Each rail hanger is clamped under a steel beam without drilling it. We need the piece inside the hanger's crossbar that the clamp bolt pulls up against.

The crossbar is a channel with its slot upward. The slot is 30 wide and the lips are 4 thick. Inside it is 62 wide and 52 deep, with corner radii of 4. Lengthwise from the hanger's middle, the beam's flange rests on the lips out to 100, the M12 bolt stands at 110, and the clamp's heel presses on the lips from 132 to 146.

The bolt comes from below with its head under your part, and is tightened to 81 N m, about 37 kN. The lips must not be bent by that pull. Dry hall; 1200 a year.

The pull has to meet the beam's flange and the clamp's heel directly through the lips, so the nut must lie under both. A length of 80, centred on the bolt, reaches from 70 to 150, and the lips are squeezed rather than bent.

A width of 52 stays clear of the channel's inner corners, which leave 54 flat, and bears 11 on each lip.

Thickness follows from bending, which is worse along the slot than across it. Across, half the pull, 18.5 kN, acts at 20.5 mm. On a section 68 wide beside the hole, 15 thick gives 149 MPa. Along, the clamp's nose presses on the flange from 80 to 94, on average 23 from the bolt, and its heel 29 from it, so the heel's end carries 16.4 kN at 29 mm. On a section only 40 wide beside the hole, 15 thick gives 317 MPa, which is under the 355 of S355 but leaves little to spare; 10 thick would give 713, twice the yield.

It is laser cut, tapped M12 right through and zinc plated. The thread holds the bolt upright while the fitter works overhead. The corners have a radius of 4.

The model, in FreeCAD:

```python
"""Channel nut. The origin is on the bolt's axis, at the nut's underside; y runs along the crossbar and z up."""

import FreeCAD as App
import Part
from FreeCAD import Vector

CHANNEL_NUT = (52, 80, 15)  # reaches under the beam's flange and the clamp's heel, so the crossbar's lips are only squeezed
CHANNEL_NUT_HOLE = 12  # M12, threaded right through

size = CHANNEL_NUT
corner = 4

plate = Part.makeBox(size[0], size[1], size[2], Vector(-size[0] / 2, -size[1] / 2, 0))
upright = [e for e in plate.Edges if e.BoundBox.ZLength > size[2] / 2]
plate = plate.makeFillet(corner, upright)

hole = Part.makeCylinder(CHANNEL_NUT_HOLE / 2, size[2] + 2, Vector(0, 0, -1))
plate = plate.cut(hole)

result = plate
Part.show(result)
```
